One of the two stage knobs on a microscope moves the stage fore and aft through a rack. This is the gear at the top of that knob's shaft. Heights run downwards from the underside of the stage's lower plate.

- Mesh with a steel rack, module 0.5, lying from 0 to 4 mm, its pitch line 5 mm from the shaft's axis.
- Fit a ground 4.97 mm stainless steel shaft, which comes up through a tube of 5 mm bore.
- The tube, 7.97 mm outside, ends at 4.6 mm. The gear must keep shaft and knob from dropping through it.
- Turn freely under the plate.
- Normal torque 25 N mm; 300 N mm when forced against the end stop.
- 400 a year.

A 5 mm pitch radius at module 0.5 means 20 teeth, 11 mm over the tips. Teeth that size cannot pass a 5 mm tube, so the gear is a separate ring, pressed on after the shaft is through. The bore is 4.955 mm, 0.015 mm under the shaft. At 4.93 mm, 0.04 mm under, hoop tension and pressure at the bore would add up to 200 000 × 0.04 / 4.97 = 1610 MPa, while hardened and tempered 42CrMo4 yields at about 900 MPa. Pressing also flattens the roughness, about 0.004 mm high in a reamed bore and 0.002 mm on a ground shaft, and that costs 0.8 × 0.006 = 0.005 mm of the squeeze. The 0.01 mm left gives 402 MPa and a pressure of 136 MPa, which at a friction of 0.1 over the 3.4 mm between the chamfers holds about 1800 N mm, six times the 300 N mm. An ordinary reamed bore can come out 0.012 mm over and lose that grip, so I hold the bore to ±0.004 mm and ask the shaft's designer for ±0.003 mm. The squeeze left then lies between 0.003 and 0.017 mm: the least still holds about 540 N mm, and the most gives 684 MPa. If nothing flattened, the tightest pair would have 0.022 mm and 885 MPa, still under the yield.

It runs from 0.5 to 4.5 mm. That clears the plate by 0.5 mm, leaves 0.1 mm above the tube and still meets the rack over 3.5 mm. When the knob's weight pulls down, the gear's flat face rests on the tube's end and carries it.

Forced against the stop, the teeth see 300 / 5 = 60 N, or 60 / (3.5 × 0.5 × 0.32) = 107 MPa. I take 42CrMo4, bought hardened and tempered, turned and hobbed, then blackened, which adds almost nothing to the tooth size.

CAD program (FreeCAD, mm):

```python
"""Y pinion. z runs downwards from the plate, so BOTTOM is the upper face in use."""

import FreeCAD as App
import Part
from FreeCAD import Vector
from math import acos, cos, degrees, pi, radians, sin, tan

Z = Vector(0, 0, 1)
MODULE, PINION_TEETH = 0.5, 20
BOTTOM, TOP = 0.5, 4.5


def polar(r, angle):
    return Vector(r * cos(radians(angle)), r * sin(radians(angle)), 0)


def teeth(body, module, count, a, b):
    """Cuts 20 degree involute teeth from z = a to b, with a tooth on +x and a backlash of a tenth of the module."""
    pitch = module * count / 2
    base, root, tip = pitch * cos(radians(20)), pitch - 1.25 * module, pitch + 1.1 * module

    def involute(r):
        t = acos(min(base / r, 1))
        return degrees(tan(t) - t)

    def flank(r, side):
        angle = degrees((pi / 2 + 0.1) / count) + involute(r) - involute(pitch)
        return polar(r, side * angle) + Z * a

    outside = Vector(tip + module, 0, a)
    gap = Part.Face(Part.Wire([
        Part.Arc(flank(root, -1), flank(pitch, -1), flank(tip, -1)).toShape(),
        Part.LineSegment(flank(tip, -1), outside).toShape(),
        Part.LineSegment(outside, flank(tip, 1)).toShape(),
        Part.Arc(flank(tip, 1), flank(pitch, 1), flank(root, 1)).toShape(),
        Part.LineSegment(flank(root, 1), flank(root, -1)).toShape(),
    ])).extrude(Z * (b - a))
    return body.cut([gap.rotated(Vector(), Z, (k + 0.5) * 360 / count) for k in range(count)])


# The blank, with its rims and bore mouths chamfered
height = TOP - BOTTOM
blank = Part.makeCylinder(11 / 2, height, Vector(0, 0, BOTTOM))
blank = blank.cut(Part.makeCylinder(4.955 / 2, height, Vector(0, 0, BOTTOM)))  # +-0.004, pressed on a 4.97 +-0.003 shaft
blank = blank.makeChamfer(0.3, [e for e in blank.Edges if isinstance(e.Curve, Part.Circle)])

# Turn the seam of the blank into a tooth gap, so that it splits no tooth
blank = blank.rotated(Vector(), Z, 180 / PINION_TEETH)

result = teeth(blank, MODULE, PINION_TEETH, BOTTOM, TOP)
Part.show(result)
```
